- A mobile robot's base is 900 mm square with R100 corners. This piece closes its front half, from 50 to 295 mm above the floor; a matching half meets it at the middle of each side.
- Inside, the casters sweep out to 444 mm from the middle.
- It is carried by four short angles of 6063 aluminium on the chassis: two at the front, 200 mm either side of centre, and one on each side, 45 mm ahead of the middle.
- Two scanner cups fill side openings. Their plugs are 133.6 × 29.6 mm with R9.8 corners, centred 138 mm ahead of the middle and 244 mm up.
- A front scanner's plug is 103.6 × 29.6 mm with round ends, centred, 247 mm up.
- People push the robot by the side cups, with about 110 N on a ramp. Hands meet the edges.
- 40 a year.

The wall has to fit between the casters' sweep at 444 mm and the outside at 450 mm. Sheet of 1.9 mm puts its inner face at 448.1 mm, about 4 mm clear. I choose 5052-H32 because it rolls to the R100 corners and welds to the 6063 angles, so no screw heads show.

The blank is laser-cut flat with all its openings, then the two corners are rolled. The openings lie on the straight walls, away from the bends. They measure 134 × 30 mm at the sides and 104 × 30 mm in front, which gives each plug 0.2 mm all round.

Each end stops 1 mm short of the middle, for a 2 mm seam between the halves. The lower edge rises 16 mm beside the seam and has an R22 corner there. All cut edges are broken by 0.3 mm for the hands that grip them.

CAD program (CadQuery, mm):

```python
"""Front skirt."""

import cadquery as cq

EDGE_BREAK = 0.3  # on cut edges that a hand meets

BASE, BASE_R, SKIRT_Z, DECK_Z, SEAM = 900, 100, 50, 295, 2
SKIRT_T = 1.9
ARCH_TAIL, ARCH_RISE, SEAM_R = -150, 16, 22
GRIP_Y = 138
GRIP_Z = 244
GRIP_L = 134
GRIP_H = 30
WINDOW_Z, WINDOW_L, WINDOW_H = 247, 104, 30


def skirt_arch():
    """The relief in the lower edge of each side, from the seam outward."""
    top = SKIRT_Z + ARCH_RISE
    return (
        cq.Workplane("YZ")
        .moveTo(0, SKIRT_Z)
        .lineTo(0, top + SEAM_R + 1)
        .lineTo(-SEAM / 2, top + SEAM_R + 1)
        .lineTo(-SEAM / 2, top + SEAM_R)
        .tangentArcPoint((-SEAM_R, -SEAM_R))
        .lineTo(-40, top)
        .lineTo(ARCH_TAIL, SKIRT_Z)
        .close()
        .extrude(BASE / 2, both=True)
    )


def skirt():
    """Half of the skirt before its edges are broken."""
    half, inner = BASE / 2, BASE / 2 - SKIRT_T
    bend, inner_r = half - BASE_R, BASE_R - SKIRT_T
    wall = (
        cq.Workplane("XY", origin=(0, 0, SKIRT_Z))
        .moveTo(-half, -SEAM / 2)
        .lineTo(-half, -bend)
        .tangentArcPoint((BASE_R, -BASE_R))
        .lineTo(bend, -half)
        .tangentArcPoint((BASE_R, BASE_R))
        .lineTo(half, -SEAM / 2)
        .lineTo(inner, -SEAM / 2)
        .lineTo(inner, -bend)
        .tangentArcPoint((-inner_r, -inner_r))
        .lineTo(-bend, -inner)
        .tangentArcPoint((-inner_r, inner_r))
        .lineTo(-inner, -SEAM / 2)
        .close()
        .extrude(DECK_Z - SKIRT_Z)
    )
    grips = (
        cq.Workplane("XY", origin=(0, -GRIP_Y, GRIP_Z))
        .box(BASE, GRIP_L, GRIP_H)
        .edges("|X")
        .fillet(10)
    )
    window = (
        cq.Workplane("XZ", origin=(0, 0, WINDOW_Z))
        .slot2D(WINDOW_L, WINDOW_H)
        .extrude(half)
    )
    return wall.cut(skirt_arch()).cut(grips).cut(window)


def is_rim(edge):
    """True for the cut edges on both sides of the sheet, not those across its thickness or along its bends."""
    length = edge.Length()
    return length > 1.5 * SKIRT_T and abs(length - (DECK_Z - SKIRT_Z)) > 0.01


result = skirt().edges().filter(is_rim).chamfer(EDGE_BREAK)
```
